Between a lidar and the cap of its post goes a plate that lets the fitter set the lidar level.

Measure from the lidar's axis. The lidar weighs 0.8 kg, has a base 106 mm square with M5 threads at (±35, ±35), and its lead leaves at the middle of the underside. Below is a cap plate with a lead hole on the axis; its M6 threads can go wherever you need them within x = ±92 and y = -54 to 80. Guard rods of 6 mm rise at x = ±80.

Levelling must be possible with the lidar in place, in steps of about 0.05°. It sits 2.3 m up on a swaying mast, in dust and occasional drips. Quantity 200 a year.

Three points always sit firmly and can be levelled one by one, where four would rock. So the plate is a blunt triangle, with 6.6 mm holes at (±66, -40) and (0, 66) for screws through shimmed spacers. The rows are 106 apart, so a 0.1 mm shim turns the lidar by 0.05°.

All three screws lie outside the lidar's 106 mm base, with 8 mm between base and screw head, so a key reaches them with the lidar fitted. The lidar is fixed first, from below, through four 5.5 mm holes. A 20 mm hole in the middle passes the lead.

The plate is 150 wide and so stays 2 mm inside the guard rods. Its corners are rounded by 8.

Aluminium 5052, 8 mm thick, is stiff for its weight at the top of a mast. It needs no paint, whose uneven thickness would upset the levelling. It is laser cut, and the holes are drilled.

The part in CadQuery (millimetres):

```python
"""Levelling plate."""

import cadquery as cq

LEVEL_T = 8
LEVEL_SCREWS, LIDAR_SCREWS = [(-66, -40), (66, -40), (0, 66)], [(x, y) for x in (-35, 35) for y in (-35, 35)]
CLEAR = {3: 3.4, 4: 4.5, 5: 5.5, 6: 6.6, 8: 9, 10: 11, 12: 13.5, 16: 17.5}

O = [(0, 0)]

half = [(75, -53), (75, -25), (55, 55), (14, 78)]

plate = (
    cq.Workplane("XY")
    .polyline(half + [(-x, y) for x, y in reversed(half)])
    .close()
    .extrude(LEVEL_T)
    .edges("|Z")
    .fillet(8)
    .faces(">Z")
    .workplane(origin=(0, 0, 0))
    .pushPoints(LEVEL_SCREWS)
    .hole(CLEAR[6])
    .pushPoints(LIDAR_SCREWS)
    .hole(CLEAR[5])
    .pushPoints(O)
    .hole(20)
)

result = plate
```
